Spray and rinsing water must stay out of a reel's motor room, which this piece closes. The case's rim follows a taut outline round circles of 37 mm radius at (0, 0), 20 mm at (31.6, 12.5) and 27.5 mm at (54.5, 0). Seven pads with holes for 2.9 mm screws stand 2 mm above the rim, at (-22, 19), (-19, -21.5), (19, 26), (8, -29), (44, 21), (44, -21) and (75, 0). A foam gasket 3 mm thick and about 5 mm wide lies between; squeezed to the pads, it pushes back with 0.1 MPa. The motor, 28 mm in diameter, lies along y = 0 from x = -15 to 23, its top 3.5 mm below the pads. A membrane vent with an M12 thread 8 mm long and a 17 mm nut must go in too. Two a year.

A flat plate is enough, since the pads set the gasket's squeeze. It is milled from ASA sheet, which bears sun and salt, to the rim's outline with seven 3.3 mm holes. A laser would melt the edges and drive hydrogen cyanide out of the plastic.

Stiffness sets the thickness. The foam pushes with 0.1 × 5 = 0.5 N/mm, and the widest gap between screws is 42 mm. Taken as a strip 20 mm wide and 3 mm thick, the edge bows 0.05 mm with fixed ends and 0.2 mm with free ones, out of 1 mm of squeeze. At 2 mm thick the bow would be 3.4 times as much, up to 0.75 mm, which would leave only a quarter of the squeeze there.

The vent's thread reaches 5 mm below the plate, too far for the 3.5 mm above the motor. Its 12.6 mm hole is therefore at (0, 21.5), beside the motor, where the round can falls away from the nut.

The model, in CadQuery:

```python
"""Motor cover."""

import math
import cadquery as cq

CLEAR = {2.2: 2.6, 2.5: 2.9, 2.9: 3.3, 3: 3.4, 4: 4.5, 5: 5.5}
PRINT_PLAY = 0.3  # a side
GLAND_D = 12
ROD_ANGLE = 21.5
PLATE_R = 35
LOBE_R = 18
MODULE = 1
MAIN_TEETH = 42
SMALL_TEETH = 26
SHEET_T = 3  # the motor's cover
CASE_NOSE_R = 25.5
CASE_RIM = (2, 4)
CASE_VENT = (0, 21.5)
MOTOR_COVER_SCREWS = [(-22, 19), (-19, -21.5), (19, 26), (8, -29), (44, 21), (44, -21), (75, 0)]  # all round the gasket


def polar(r, degrees):
    return r * math.cos(math.radians(degrees)), r * math.sin(math.radians(degrees))


LEVEL_X = MODULE * (MAIN_TEETH + SMALL_TEETH) / 2
LEVEL_AT = polar(LEVEL_X, ROD_ANGLE)
PINION_AT = (LEVEL_AT[0] + math.sqrt((MODULE * SMALL_TEETH) ** 2 - LEVEL_AT[1] ** 2), 0)


def belt(*circles, plane="XY"):
    """What a taut band encloses round circles (x, y, radius), listed anticlockwise."""
    pairs = list(zip(circles, circles[1:] + circles[:1]))
    normals = [math.degrees(math.atan2(b[1] - a[1], b[0] - a[0]) - math.acos((a[2] - b[2]) / math.dist(a[:2], b[:2]))) for a, b in pairs]
    outline = cq.Workplane(plane)
    for k, (x, y, r) in enumerate(circles):
        sweep = (normals[k] - normals[k - 1]) % 360
        offsets = [polar(r, normals[k - 1] + sweep * t) for t in (0, 0.5, 1)]
        start, middle, end = [(x + dx, y + dy) for dx, dy in offsets]
        outline = outline.lineTo(*start) if k else outline.moveTo(*start)
        outline = outline.threePointArc(middle, end)
    return outline.close()


def case_outline(grow=0.0):
    return belt((0, 0, PLATE_R + grow), (*PINION_AT, CASE_NOSE_R + grow), (*LEVEL_AT, LOBE_R + grow))


thickness = SHEET_T
hole = CLEAR[2.9]

cover = (
    case_outline(CASE_RIM[0])
    .extrude(thickness)
    .faces(">Z")
    .workplane(origin=(0, 0, thickness))
    .pushPoints(MOTOR_COVER_SCREWS)
    .hole(hole)
    .pushPoints([CASE_VENT])
    .hole(GLAND_D + 2 * PRINT_PLAY)
)

result = cover
```
